- Job: holds the lower end of the gas strut that keeps a mower's hood open.
- Datum: front edge of a steel cross angle's top flange, in the strut's mid-plane. The flange is flat and runs 40 mm aft.
- Strut pivot: 25 mm aft of the datum and 105 mm up. The strut's eye is 10 mm wide and turns on a shoulder screw, 8 mm diameter by 10 mm, with an M6 thread 11 mm long.
- Load: 600 N nominal; allow 800 N with the strut pushed in. It pushes forward, 11 degrees downward with the hood shut and 75 degrees downward with it open.
- Room: a plate lying on the flange has an opening that ends 47 mm aft of the datum, 18 mm to the right and 22 mm to the left.
- Indoors under the hood, damp and dusty.
- 60 a year.

The pivot stands 105 mm above its support, so the lug is a small cantilever. With the hood shut, 800 N pushes almost level: 785 N x 105 mm = 82 N m at the foot.

A flat plate standing alongside the strut takes that on edge. I laser-cut it from 6 mm S235 and weld it to the flange. The foot is 36 mm long, which leaves 2 mm of flange at each end. Its section modulus is 6 x 36² / 6 = 1,296 mm³, so it sees about 64 MPa, against a yield of 235. The 2 mm at the ends is too narrow for a fillet, so the weld runs along both long sides, with a 3 mm throat. Less 3 mm at each end for start and stop, the two seams have 2 x 3 x 30² / 6 = 900 mm³ and see about 92 MPa, which they bear.

The sides taper to a 12 mm radius round the pivot, where there is little moment left. The hole is tapped M6, so the shoulder screw needs no nut. The plate lies beside the eye, on the left, where the opening has more room. Its middle is then 8 mm from the strut's, which twists it by 785 N x 8 mm = 6.3 N m. That adds about 16 MPa of shear at the foot, which is harmless.

The part in build123d (millimetres):

```python
"""Strut lug, drawn in side view: x points forward, y up and z to the right.
The brief's datum is at x = -160, y = 165, z = 8; the plate's middle is at z = 0."""

import math
from build123d import *

LUG_T = 6
ANGLES_X = (-550, -160)
ANGLE = 40
ANGLE_TOP = 165
STRUT_FOOT = (-185, 270)


def polar(r, angle, centre=(0, 0)):
    return centre[0] + r * math.cos(math.radians(angle)), centre[1] + r * math.sin(math.radians(angle))


def heading(a, b):
    return math.degrees(math.atan2(b[1] - a[1], b[0] - a[0]))


def outline(*corners):
    """A flat face through corners (x, y), or (x, y, radius) where it is rounded."""
    face = Face(Wire.make_polygon([c[:2] for c in corners]))
    for x, y, *radius in corners:
        if radius:
            face = face.fillet_2d(radius[0], [face.vertices().sort_by_distance((x, y, 0))[0]])
    return face if face.normal_at().Z > 0 else -face


def round_end(before, centre, radius, after):
    """The corner of an anticlockwise outline that runs from before, round a circle, to after."""
    a = heading(centre, before) + math.degrees(math.acos(radius / math.dist(centre, before)))
    b = heading(centre, after) - math.degrees(math.acos(radius / math.dist(centre, after)))
    half = (b - a) % 360 / 2
    return (*polar(radius / math.cos(math.radians(half)), a + half, centre), radius)


def holes(d, points):
    """Cuts round holes in the sketch that is being drawn."""
    with Locations(*points):
        Circle(d / 2, mode=Mode.SUBTRACT)


back, front = (ANGLES_X[1] - ANGLE + 2, ANGLE_TOP), (ANGLES_X[1] - 2, ANGLE_TOP)
with BuildPart() as lug:
    with BuildSketch():
        add(outline(back, front, round_end(front, STRUT_FOOT, 12, back)))
        holes(6, [STRUT_FOOT])
    extrude(amount=LUG_T / 2, both=True)

result = lug.part
```
